- An air seal for a touch-sensing pad on a robot. The pad holds 400 Pa, and a leak would look like a fault.
- It lies on the ledge of a plastic carrier: 52 x 36 mm outside with 8.5 mm corners, round a raised middle of 45 x 29 with 5 mm corners.
- The pad's soft lip snaps in above the ledge and leaves a gap of 1.4 mm.
- The lip is pressed on by hand and must not need force.
- Pads are taken off and refitted many times; the seal stays on the carrier.
- 5 to 40 °C, indoors.
- Twelve to a robot, 3600 a year.

400 Pa is a very small pressure, so the seal needs contact all round more than force. Closed-cell foam gives that and lets no air through its body. I take 2 mm sheet: in the 1.4 mm gap it is squeezed by 0.6 mm, three tenths of its thickness. That takes up unevenness in a soft lip and still lets a hand snap the pad on.

The ring fills the whole ledge, 52 x 36 mm outside and 45 x 29 inside, which makes it 3.5 mm wide everywhere. The raised middle centres it while it is stuck down, and the glue keeps it there when the pad comes off.

It is cut by laser from the sheet as a closed ring, with no joint that could leak.

The part in build123d (millimetres):

```python
"""Pad gasket."""

from collections import namedtuple
from build123d import *

Z = Vector(0, 0, 1)
CARRIER = (45, 29)
CARRIER_R = 5
LEDGE = 3.5
GASKET_T = 2


def oblong(w, h, r, at=(0, 0)):
    with BuildSketch() as sketch:
        with Locations(at):
            RectangleRounded(w, h, r)
    return sketch.sketch


def pad_opening():
    """The opening in the pad, which fits round the carrier's raised middle; the ring's inside is the same."""
    return oblong(*CARRIER, CARRIER_R)


Flat = namedtuple("Flat", "outline t holes taps", defaults=((),))  # holes and taps: diameter, points


def flat_sketch(flat):
    with BuildSketch() as sketch:
        add(flat.outline)
        for d, points in flat.holes:
            with Locations(*points):
                Circle(d / 2, mode=Mode.SUBTRACT)
    return sketch.sketch


def ledge_outline():
    return oblong(CARRIER[0] + 2 * LEDGE, CARRIER[1] + 2 * LEDGE, CARRIER_R + LEDGE)


def pad_gasket():
    """Closed-cell foam, squeezed by three tenths under the pad's lip."""
    with BuildSketch() as ring:
        add(ledge_outline())
        add(pad_opening(), mode=Mode.SUBTRACT)
    return Flat(ring.sketch, GASKET_T, [])


flat = pad_gasket()

with BuildPart() as plate:
    extrude(flat_sketch(flat), amount=flat.t, dir=Z)
    for d, points in flat.taps:
        with Locations(*points):
            Hole(d / 2)

result = plate.part
```
